The drone's power board lives in a housing behind the rear cross tube. You have the lower part of it; a hood closes the top. Datum is the middle of the tube's rear face, which leans so that it looks 10° upward. x is level and aft, y sideways, z plumb.

- Tube: M4 screws come through it at y = ±48, 8 mm below and 14 mm above the middle, measured along the face. Cables leave it through slots 40 mm high, from y = 62 to 134 on each side. A foam frame 3 mm thick is stuck to the tube round each slot and seals against the housing; it covers y = 56 to 135, from 26 mm below the middle to 30 mm above.
- Board: level, underside at z = -17.6, within x = 14 to 91 and y = ±134. Screws (2.9 mm) at (x, y) = (82.5, ±127), (22.5, ±51) and (83.5, ±34).
- Hood: seam at z = 30.4 with a foam gasket. Screws (3.5 mm) at (105.1, ±70) and (62.5, ±154.6).
- Radar, 130 g, below: M4 screws at (42.5, ±22). Its lead enters at (36.5, -76).

The board carries 52 V and 220 A. Spray, hosing, vibration. 30,000 a year.

A board with 220 A on it calls for a plastic that puts itself out, and the shell has to take knocks as well. PC-ABS in its V0 grade does both. It is injection moulded with a 2.5 mm wall and opens upward.

- The body is a tub with bevelled sides and rounded edges, about 302 mm wide at the seam. Its floor is 61 mm below the datum, and the radar bolts up against it.
- Six posts carry the board. The two at x = 22.5 are cored from below as well, so they don't become thick lumps that sink.
- Pads on the front wall meet the tube's leaning face and hold four brass inserts. Their holes lie 10° off level, so they are drilled after moulding. Two small heels below them also bear on the tube.
- Notches open to the seam at both cable slots, so harnesses are laid in from above.
- The rim stops 0.7 mm short of the seam, and the four screw lugs stand up to it. They set how far the gasket is squeezed.
- The radar's lead is 3.6 mm thick and its hole 12 mm. Left open, the 8.4 mm beside the lead would let a hose from below wet the live board, so a slit EPDM grommet, 3.5 x 12 mm, is pressed in round the lead.
- Water that still seeps in leaves by a weep hole, 4 mm square, through the floor at (36.5, 76). It has a small roof moulded over it, open toward the tube, or a jet from below would go up through it to the board as well. The mould's two halves meet at the roof's mouth, so it needs no slide; their draft leaves a slit of 0.2 mm ahead of the roof.

CAD program (CadQuery, mm):

```python
"""Tail shell. The brief's datum lies at (242.5, 0, 576.6) here; the axes point the same ways."""

from math import radians, tan
import cadquery as cq

DRAFT, PIN_DRAFT, SHUT_OFF = 1, 0.6, 3.5
WALL = 2.5
PILOT = {2.9: 2.4, 3.5: 2.9}  # for thread-forming screws
CLEAR = {2.9: 3.2, 3: 3.4, 3.5: 3.9, 4: 4.5, 5: 5.5}
DECK = cq.Location((-50, 0, 525), (0, -10, 0))
BEAM_W = 40
BEAM_X = 277
CABLE_SLOT = (62, 134)
SLOT_H = 40
SHELL_SCREWS = [(y, z) for y in (-48, 48) for z in (-8, 14)]
SHELL_PAD, INSERT_D, TAIL_HEELS = 3.5, 5, [(-48, -21), (48, -21)]
SHELL_R = 10
TAIL_SPLIT = 607
SEAM_GAP = 0.7
TAIL = [  # level, from, to, half width, front chamfer, rear chamfer; grown by the edge radius
    (526, 264, 305, 90, 2, 8), (539, 261, 320, 117, 2, 7), (557, 258, 331, 134, 2, 5), (TAIL_SPLIT, 249.4, 334, 141, 6, 6),
    (634, 253, 320, 134, 6, 8)]
TAIL_WELL_D, TAIL_WELL_TOP = 8, 546  # cored from below, under the board's two longest posts
TAIL_LUGS = [(347.6, -70), (347.6, 70), (305, -154.6), (305, 154.6)]
POWER_BOARD_AT, POWER_SCREWS = (333, 0, 559), [(-127, 8), (127, 8), (-51, 68), (51, 68), (-34, 7), (34, 7)]
REAR_RADAR_X, REAR_RADAR_SCREWS, REAR_RADAR_LEAD = 285, (-22, 22), (-6, -76)
TAIL_WEEP, WEEP_W, WEEP_MOUTH, WEEP_WALL = (279, 76), 4, 2.5, 1.5  # a square drain; its roof's mouth is 2.5 high

XY = cq.Plane.XY()
POWER = cq.Location(POWER_BOARD_AT, (0, 0, 90))
SHELL_WALL = cq.Plane(DECK * cq.Plane((BEAM_X + BEAM_W / 2, 0, 0), (0, 1, 0), (1, 0, 0)).location)


def bosses(d, places, start, end, draft=DRAFT, on=XY):
    """Round bosses between two levels of a plane; draft narrows them toward the end."""
    height = abs(end - start)
    cone = cq.Solid.makeCone(d / 2, d / 2 - height * tan(radians(draft)), height,
                             cq.Vector(0, 0, start), cq.Vector(0, 0, 1 if end > start else -1))
    return cq.Workplane(obj=cq.Compound.makeCompound(
        [cone.moved(on.location * cq.Location((x, y, 0))) for x, y in places]))


def pins(d, places, start, end, on=XY):
    """Straight round pins between two levels of a plane."""
    return cq.Workplane(on).workplane(offset=start).pushPoints(places).circle(d / 2).extrude(end - start)


def faceted(rows):
    """A block bevelled by the planes that wrap its eight-sided rows."""
    sections = [[cq.Vector(x, y, z) for x, y in ((a, c - w), (a + c, -w), (b - d, -w), (b, d - w), (b, w - d), (b - d, w),
                                                 (a + c, w), (a, w - c))]
                for z, a, b, w, c, d in rows]
    block = cq.Workplane("XY", origin=(300, 0, rows[0][0])).box(
        400, 400, rows[-1][0] - rows[0][0], centered=(True, True, False))
    for k in range(8):
        for i, low in enumerate(sections):
            for high in sections[i + 1:]:
                edge = low[k] - low[k - 1]
                normal = edge.cross(high[k] - low[k]).normalized()
                if all((row[k] - low[k]).dot(normal) < 1e-6 for row in sections):
                    block = block.cut(cq.Workplane(cq.Plane(low[k], edge, normal)).rect(2000, 2000).extrude(1000))
    return block.solids().val()


TAIL_BLOCK = faceted(TAIL)


def tail_body(inset):
    """The block grown by the radius, which rounds all edges."""
    grown = TAIL_BLOCK.shell([], SHELL_R - inset)
    outer = max(grown.Shells(), key=lambda s: s.Area())
    return cq.Workplane(obj=cq.Solid.makeSolid(outer))


floor = TAIL[0][0] - SHELL_R
power_posts = [(POWER * cq.Location((x, y, 0))).toTuple()[0][:2] for x, y in POWER_SCREWS]
tail_wells = [p for p in power_posts if p[0] < REAR_RADAR_X]
tail_posts = [p for p in power_posts if p[0] >= REAR_RADAR_X]
cavity = tail_body(WALL)

shell = (
    tail_body(0)
    .union(bosses(11, TAIL_LUGS, TAIL_SPLIT, TAIL_SPLIT - 11))
    .cut(cavity)
    .cut(cq.Workplane("XY", origin=(300, 0, TAIL_SPLIT - SEAM_GAP)).box(400, 400, 100, centered=(True, True, False)))
    .union(bosses(6.4, TAIL_LUGS, TAIL_SPLIT - SEAM_GAP, TAIL_SPLIT))
)

# Screw posts that grow out of the shell's wall; each is cored down to the wall
top, screw = POWER_BOARD_AT[2], 2.9
post_d = 2 * screw + 2 * (top - floor) * tan(radians(DRAFT))
shell = (
    shell
    .union(tail_body(WALL / 2).intersect(bosses(post_d, tail_posts, floor, top)))
    .cut(cavity.intersect(bosses(PILOT[screw], tail_posts, top, floor, PIN_DRAFT)))
)

shell = (
    shell
    .union(bosses(TAIL_WELL_D + 2 * WALL, tail_wells, floor + 2, TAIL_WELL_TOP + WALL))
    .union(bosses(6.4, tail_wells, TAIL_WELL_TOP + WALL, top))
    .cut(bosses(TAIL_WELL_D, tail_wells, floor, TAIL_WELL_TOP, DRAFT))
    .cut(bosses(PILOT[2.9], tail_wells, top, TAIL_WELL_TOP + WALL, PIN_DRAFT))
)

# Pads for the four inserts that the cross tube's screws go into, and the two cable notches beside them
slot_y = sum(CABLE_SLOT) / 2
notches = (
    cq.Workplane("XY", origin=(SHELL_WALL.origin.x, 0, TAIL_SPLIT))
    .pushPoints([(0, -slot_y), (0, slot_y)])
    .rect(28, CABLE_SLOT[1] - CABLE_SLOT[0])
    .extrude(SHELL_WALL.origin.z - SLOT_H / 2 + 2 - TAIL_SPLIT, taper=SHUT_OFF)
)
shell = (
    shell
    .cut(notches)
    .union(bosses(14, SHELL_SCREWS, SHELL_PAD, 0, 15, SHELL_WALL))
    .union(bosses(9, TAIL_HEELS, SHELL_PAD, 0, 15, SHELL_WALL))
    .cut(pins(PILOT[3.5], TAIL_LUGS, TAIL_SPLIT, TAIL_SPLIT - 11))
    .cut(pins(CLEAR[4], [(REAR_RADAR_X, y) for y in REAR_RADAR_SCREWS], floor, floor + WALL))
    .cut(pins(12, [(REAR_RADAR_X + REAR_RADAR_LEAD[0], REAR_RADAR_LEAD[1])], floor, floor + WALL))  # a slit grommet fills it
)

# A drain under a small roof, cored from below; the mould's halves shut off at its mouth, which faces the tube
(x, y), half, weep_top = TAIL_WEEP, WEEP_W / 2, floor + WALL + WEEP_MOUTH
side = half + WEEP_WALL
front = half - 0.2  # just behind the core's front
roof = (
    cq.Workplane("XY", origin=(x + (side - front) / 2, y, floor + 2))
    .rect(side + front, 2 * side)
    .extrude(weep_top + WEEP_WALL - floor - 2, taper=SHUT_OFF)
)
drain = (
    cq.Workplane("XY", origin=(x, y, floor))
    .rect(WEEP_W, WEEP_W)
    .extrude(weep_top - floor, taper=SHUT_OFF)
)
shell = shell.union(roof).cut(drain)

result = shell.cut(pins(INSERT_D, SHELL_SCREWS, -2, 6, SHELL_WALL))
```
